Under the deck of a small robot car, each gearbox is clamped between two identical hangers. Design the hanger. Datum: axle height, on the hanger's vertical centreline; mm.

- Deck: underside 11.5 and top 13.1 above the datum. The hanger drops in from above through a slot 8.6 x 2.4; the outer hanger's slot is open at the deck's edge.
- Gearbox: 23 high, touching the deck's underside; two M3 bolts, 8.75 above and below the datum, pass through gearbox and both hangers.
- Load: 28 N downward pull, when a hand presses on the deck over one wheel.
- A turning wheel hub comes within 5.1 of the centreline at axle height.
- The car's base lies 14.5 below the datum.
- Indoor use.
- Four per car: 20,000 a year.

A flat T does the whole job: it drops through the slot, and its head rests on the deck. It is laser-cut from 2 mm extruded acrylic, which is at most 2.2 mm thick, slides into the 2.4 mm slot and needs no tool. Cast sheet can reach 2.6 mm and would jam.

The stem is 8.2 mm wide. That leaves 0.2 mm each side in the slot and 1.0 mm to the wheel's hub. The head is 11.6 x 3.2 mm and overlaps the deck by 1.5 mm at each end. Its lower corners stay square so that it seats flat; the outer corners are rounded 1 mm.

Both bolt holes are 3.2 mm. Beside them 5 x 2 mm of material carries the pull: 28 / 10 = 2.8 MPa. The head shears at 28 / (2 x 3.2 x 2) = 2.2 MPa. Each end of it also bends, under 14 N at 0.95 mm from the stem: 14 x 0.95 / (2 x 3.2² / 6) = 3.9 MPa. Acrylic is sensitive to notches, and the corners under the head are sharp, but these stresses are low enough to accept that.

The foot ends 12.05 mm below the axle, 2.4 mm above the base.

The model, in build123d:

```python
"""Motor plate. About the axle's height; its head bears on top of the deck."""

from build123d import *

WHEEL_D = 65
PCB, ACRYLIC = 1.6, 2
BOX_W = 23  # the gearbox lies against the deck with its narrow side
AXLE_Z = WHEEL_D / 2
DECK_Z = AXLE_Z + BOX_W / 2
DECK_TOP = DECK_Z + PCB
M3_HOLE = 3.2
SIDES = (1, -1)  # above and below the axle


def both(*places):
    return [(x, side * y) for x, y in places for side in SIDES]


BOLT_PITCH = 17.5
PLATE_W = 8.2
PLATE_HEAD = (11.6, 3.2)
PLATE_FOOT = 3.3


def holes(places, d):
    with Locations(*places):
        Circle(d / 2, mode=Mode.SUBTRACT)


neck, foot = DECK_TOP - AXLE_Z, -BOLT_PITCH / 2 - PLATE_FOOT
with BuildPart() as plate:
    with BuildSketch() as plan:
        with Locations((0, foot)):
            Rectangle(PLATE_W, neck - foot, align=(Align.CENTER, Align.MIN))
        with Locations((0, neck)):
            Rectangle(*PLATE_HEAD, align=(Align.CENTER, Align.MIN))
        fillet([v for v in plan.vertices() if abs(v.Y - neck) > 0.1], 1)
        holes(both((0, BOLT_PITCH / 2)), M3_HOLE)
    extrude(amount=ACRYLIC)

result = plate.part
```
